- Closes the belt channel along the side of a welding robot's forearm. 400 a year.
- Datum: the large pulley's axis, x toward the tip, z outward from the forearm's machined face.
- That face is bounded by a taut band round three circles: radius 51 at x = 0, 55.5 at −200 and 46.5 at −336 mm, the last centred at y = −1.5. A gasket 0.8 mm thick when squeezed lies on it.
- M4 threads at (45, 0), (−20, ±45.5), (−130, ±48), (−240, 47), (−240, −48) and (−366, 0).
- Pulleys turn at x = 0, −267 and −320. The largest is 55 mm across. Their end screws reach z = 20.
- Spatter, dust and knocks against clamps. The forearm is painted cast aluminium.
- Removed to change belts.

The cover must stay stiff between eight screws, or the gasket leaks, and it has to survive a knock against a clamp. A formed plastic shell would suffer from spatter. I cast it in A356, like the forearm it closes, in sand: a die for a piece 435 mm long would not pay at 400 a year.

The turning screws reach 20 mm. With the gasket, the ceiling lies at 21.8 mm, so 1.8 mm stays free. The room inside is a tapered slot, 72 to 78 mm wide over most of its length, which clears the 55 mm pulley. Its sides have 4° of draft, so the sand core forms cleanly.

The wall is 7.5 mm thick under a raised field along the middle, and about 4 mm beside it. The screw heads sit in cast notches with 8 mm of metal beneath, so M4 × 16 screws do. Only the joint face and the holes are machined.

The part in build123d (millimetres):

```python
"""Belt cover. x and y start at the large pulley's axis. The cover's joint face is at z = 100, and the forearm's machined face, under the gasket, at z = 99.2."""

import math
from bisect import bisect
from functools import cache
from itertools import accumulate
from typing import NamedTuple
from build123d import *

def polar(radius, angle):
    return radius * math.cos(math.radians(angle)), radius * math.sin(math.radians(angle))


def circle_of(count, pcd, first=0.0):
    return tuple(polar(pcd / 2, first + 360 * k / count) for k in range(count))


def corners(wide, high, x=0.0, y=0.0):
    return tuple((x + i * wide / 2, y + j * high / 2) for i, j in ((1, 1), (-1, 1), (-1, -1), (1, -1)))


def rectangle(wide, high, radius=0.0, x=0.0, y=0.0):
    return tuple((*corner, radius) for corner in corners(wide, high, x, y))


RIGHT = Rot(90, 0, 0)
DOWN = Rot(180, 0, 0)
LEVEL = Location()
STOCK = 2.5
DRAFT = 2
PITCH = {3: 0.5, 4: 0.7, 5: 0.8, 6: 1, 8: 1.25, 10: 1.5, 12: 1.75, 16: 2, 24: 1.5, 32: 1.5}
CLEARANCE = {3: 3.4, 4: 4.5, 5: 5.5, 6: 6.6, 8: 9, 10: 11, 12: 13.5}
DRILL_POINT = 140


class Screws(NamedTuple):
    """A pattern of screws. grip: from the joint face to the underside of the heads. They are steel, class 8.8. washer: the grip includes one."""
    m: int
    length: float
    grip: float
    at: tuple = ((0, 0),)
    standard: str = "ISO4762"
    washer: bool = False


J6_BELT = 770
PRONG_WIDEST = 95
PRONG_JOINT = 100
PRONG_ROOT = 48
PRONG_TIP = 52
PRONG_ROWS = [(x, low, high, inner, outer, (4, 4), PRONG_WIDEST) for x, low, high, inner, outer in (
    (-384, -50, 47, 50, 126), (-290, -54, 51, 48, 126), (-210, -56, 57, 50, 126), (-130, -56, 56, 59, 126), (-62, -54, 54, 71, 126), (PRONG_TIP, -52, 52, 71, 126))]
COVER_ROOM, COVER_CEILING = ((0, 0, 36), (-200, 0, 39), (-323, 0, 34)), 121
COVER_FIELD, COVER_FIELD_HIGH = ((-20, 0, 29), (-240, 0, 31)), 128.5
COVER_SCREWS = Screws(4, 16, 8, ((45, 0), (-20, 45.5), (-130, 48), (-240, 47), (-366, 0), (-240, -48), (-130, -48), (-20, -45.5)))
COVER_SEAT, COVER_NOTCHES = 9, (0, 90, 90, 90, 180, -90, -90, -90)


def contour(circles):
    """The face inside a band laid counter-clockwise round circles (x, y, r); r = 0 is a corner, r < 0 a hollow."""
    spans = []
    for (x0, y0, r0), (x1, y1, r1) in zip(circles, (*circles[1:], circles[0])):
        way = math.atan2(y1 - y0, x1 - x0) - math.acos(max(-1, min(1, (r0 - r1) / math.hypot(x1 - x0, y1 - y0))))
        out = Vector(math.cos(way), math.sin(way))
        spans.append((Vector(x0, y0) + out * r0, Vector(x1, y1) + out * r1, way))
    edges = []
    for (x, y, r), before, after in zip(circles, (spans[-1], *spans), spans):
        if (after[0] - before[1]).length > 1e-6:
            sweep = math.copysign(math.copysign(1, r) * (after[2] - before[2]) % math.tau, r)
            middle = Vector(x + r * math.cos(before[2] + sweep / 2), y + r * math.sin(before[2] + sweep / 2))
            edges.append(Edge.make_three_point_arc(before[1], middle, after[0]))
        if (after[1] - after[0]).length > 1e-6:
            edges.append(Edge.make_line(after[0], after[1]))
    return Face(Wire(edges))


def hull(circles):
    """The face inside a taut band round circles (x, y, r)."""
    outermost = [max(circles, key=lambda c: c[0] * u + c[1] * v + c[2]) for u, v in circle_of(720, 2)]
    return contour([c for c, before in zip(outermost, (outermost[-1], *outermost)) if c != before])


def outline(points):
    """The face inside a polygon of (x, y), or (x, y, r) where the corner is rounded."""
    if sum(p[0] * q[1] - p[1] * q[0] for p, q in zip(points, (*points[1:], points[0]))) < 0:
        points = points[::-1]
    circles = []
    for before, here, after in zip((points[-1], *points), points, (*points[1:], points[0])):
        corner, r = Vector(here[:2]), here[2] if len(here) > 2 else 0
        back, on = (Vector(before[:2]) - corner).normalized(), (Vector(after[:2]) - corner).normalized()
        centre = corner + (back + on) * (r / on.cross(back).length) if r else corner
        circles.append((centre.X, centre.Y, math.copysign(r, on.cross(back).Z)))
    return contour([c for c, before in zip(circles, (circles[-1], *circles)) if math.dist(c, before) > 1e-6])


def pad(sketch, start, end, frame=LEVEL, taper=0.0, mode=Mode.ADD):
    """Extrudes a sketch from z = start to z = end of the frame, narrowing by taper."""
    face = frame * Pos(0, 0, start) * (sketch if end > start else -sketch)
    extrude(face, abs(end - start), taper=taper, mode=mode)


def notch(wide, at, away, start, end, frame=LEVEL):
    """A cast seat for a screw's head at z = start, open toward the angle away."""
    pad(contour(((0, 0, wide / 2), (2 * wide, 0, 0.8 * wide))), start, end, frame * Pos(*at) * Rot(0, 0, away), taper=-DRAFT, mode=Mode.SUBTRACT)


def top_edges(part, frame=LEVEL):
    """The rim of the face that lies highest along the frame's z."""
    return part.faces().filter_by(Axis(frame)).sort_by(Axis(frame))[-1].outer_wire().edges()


class Cut(NamedTuple):
    """A machined feature. Its mouth is at z in the frame, the tool comes from the side way (+1 or -1), and metal may stand over the mouth.
    kind: face (d is length and width), pocket (d is length, width and corner), seat, back (a seat cut from behind), sink, drill, ream or tap. cored: the diameter that is open already."""
    name: str
    kind: str
    frame: Location
    z: float
    way: int
    d: float
    depth: float
    at: tuple = ((0, 0),)
    over: float = 0.0
    cored: float = 0.0
    lead: float = 0.0
    blind: bool = False
    point: float = DRILL_POINT


def faced(name, frame, z, way, size, at=(0, 0), over=2 * STOCK):
    return Cut(name, "face", frame, z, way, size, 0, (at,), over)


def cleared(name, screws, frame, z, way, depth=None):
    return Cut(name, "drill", frame, z, way, CLEARANCE[screws.m], depth or screws.grip, screws.at)


def pilot_hole(cut):
    """Diameter and full depth of the drilled hole, before any tapping or reaming."""
    if cut.kind == "tap":
        return round(cut.d - PITCH[cut.d] + 0.01, 1), cut.depth + 2 * PITCH[cut.d]
    return (cut.d - 0.2, cut.depth + 1) if cut.kind == "ream" else (cut.d, cut.depth)


def machine(cuts):
    """Takes the machined features out of the part that is being built."""
    tools = []
    for cut in cuts:
        if cut.kind in ("face", "pocket"):
            tool = Solid.extrude(outline(rectangle(*cut.d)), (0, 0, cut.over))
        else:
            r, top = cut.d / 2, cut.over + 0.01
            section = [(0, top), (r + cut.lead, top), *([(r + cut.lead, 0), (r, -cut.lead)] if cut.lead else []), (r, -cut.depth), (0, -cut.depth)]
            if cut.blind:
                d, depth = pilot_hole(cut)
                section[-1:] = [(d / 2, -cut.depth), (d / 2, -depth), (0, -depth - d / 2 / math.tan(math.radians(cut.point / 2)))]
            tool = Solid.revolve(RIGHT * outline(tuple(dict.fromkeys(section))), 360, Axis.Z)
        tools.append([cut.frame * Pos(x, y, cut.z) * (LEVEL if cut.way > 0 else DOWN) * tool for x, y in cut.at])
    for group in tools:
        add(group, mode=Mode.SUBTRACT)


def spaced(fine, count):
    """Points at even steps along a fine polyline, and the length of a step."""
    run = [0, *accumulate((b - a).length for a, b in zip(fine, fine[1:]))]
    spots = [(bisect(run, s := run[-1] * k / count) - 1, s) for k in range(1, count)]
    return [fine[0], *(fine[i] + (fine[i + 1] - fine[i]) * ((s - run[i]) / (run[i + 1] - run[i])) for i, s in spots), fine[-1]], run[-1] / count


def section(x, y0, y1, z0, z1, n, mid, slope):
    """The outline across X at x: y0 to y1 wide at height mid, z0 to z1 high, n (above, below) full. Both halves lean in from mid by slope, the draft."""
    y, half, edges = (y0 + y1) / 2, (y1 - y0) / 2, []
    for high, power in zip((z1 - mid, z0 - mid), n):
        lean = min(slope * abs(high), 0.6 * half)
        turns = [k * math.pi / 400 for k in range(401)]
        rise = [abs(math.sin(t)) ** (2 / power) if 0 < k < 400 else 0 for k, t in enumerate(turns)]
        points, step = spaced([Vector(x, y + (half - lean * r) * math.copysign(abs(math.cos(t)) ** (2 / power), math.cos(t)), mid + high * r) for t, r in zip(turns, rise)], 12)
        edges.append(Edge.make_spline(points, [Vector(0, -lean, way * high).normalized() * step for way in (1, -1)], parameters=list(range(13)), scale=False))
    return Wire(edges)


def rounded(row, depth, how):
    """Rows that close an end over depth: a "dome", or a barrel about "z"."""
    x, y0, y1, z0, z1, n, mid = row
    y, rows = (y0 + y1) / 2, []
    for f in (0.12, 0.2, 0.3, 0.4, 0.5, 0.6, 0.7, 0.8, 0.87, 0.93, 0.97, 0.99, 1):
        fz = f if how == "dome" else 1 - (1 - f) ** 4 * 1.3
        rows.append((x + depth * (1 - math.sqrt(1 - f * f)), y + (y0 - y) * f, y + (y1 - y) * f, mid + (z0 - mid) * fz, mid + (z1 - mid) * fz, n, mid))
    return rows


def even(rows):
    """Rows at even steps, on curves that pass through the given ones and never overshoot them."""
    flat = [(*r[:5], *(r[5] if isinstance(r[5], tuple) else (r[5], r[5])), r[6]) for r in rows]
    steps = [math.hypot(b[0] - a[0], max(abs(v - u) for u, v in zip(a[1:5], b[1:5]))) for a, b in zip(flat, flat[1:])]
    rates = [[(v - u) / h for u, v in zip(a, b)] for a, b, h in zip(flat, flat[1:], steps)]
    slopes = [rates[0], *([2 * p * q / (p + q) if p * q > 0 else 0 for p, q in zip(a, b)] for a, b in zip(rates, rates[1:])), rates[-1]]
    out, count = [], min(max(round(sum(steps) / 15), 20), 40)
    for i in range(count):
        s, k = i * sum(steps) / (count - 1), 0
        while k < len(steps) - 1 and s > steps[k]:
            s, k = s - steps[k], k + 1
        t, h = s / steps[k], steps[k]
        r = [(1 + 2 * t) * (1 - t) ** 2 * a + t * (1 - t) ** 2 * h * p + t * t * (3 - 2 * t) * b + t * t * (t - 1) * h * q for a, b, p, q in zip(flat[k], flat[k + 1], slopes[k], slopes[k + 1])]
        out.append((*r[:5], (r[5], r[6]), r[7]))
    return out


def limb(rows, start, end, frame):
    """A smooth solid along the frame's x through rows (x, y0, y1, z0, z1, n, mid), each end closed by (depth, how)."""
    rows = even([*rounded(rows[0], *start), *rows[1:-1], *rounded(rows[-1], -end[0], end[1])[::-1]])
    near = [(rows[max(k - 1, 0)], rows[min(k + 1, len(rows) - 1)]) for k in range(len(rows))]
    steep = [min(math.hypot(1, max(abs(b[1] - a[1]), abs(b[2] - a[2])) / (b[0] - a[0])), 4) for a, b in near]
    return Solid.make_loft([frame * section(*r, math.tan(math.radians(DRAFT)) * s) for r, s in zip(rows, steep)])


@cache
def cover_skin():
    with BuildPart() as cover:
        add(limb(PRONG_ROWS, (PRONG_ROOT, "z"), (PRONG_TIP, "z"), LEVEL))
        split(bisect_by=Plane.XY.offset(PRONG_JOINT - STOCK), keep=Keep.TOP)
        pad(hull(COVER_FIELD), COVER_CEILING + 1, COVER_FIELD_HIGH, taper=45)
        for at, away in zip(COVER_SCREWS.at, COVER_NOTCHES):
            notch(COVER_SEAT, at, away, PRONG_JOINT + COVER_SCREWS.grip, COVER_FIELD_HIGH)
    return cover.part


@cache
def cover_room():
    with BuildPart() as room:
        pad(hull(COVER_ROOM), PRONG_JOINT - STOCK, COVER_CEILING, taper=2 * DRAFT)
        fillet(top_edges(room), 6)
    return room.part


COVER_CUTS = (
    faced("joint face", LEVEL, PRONG_JOINT, -1, (2 * J6_BELT, 4 * PRONG_TIP)),
    cleared("screws", COVER_SCREWS, LEVEL, PRONG_JOINT, -1, COVER_SCREWS.grip + 1),
)

with BuildPart() as cover:
    add(cover_skin())
    add(cover_room(), mode=Mode.SUBTRACT)
    machine(COVER_CUTS)

result = cover.part
```
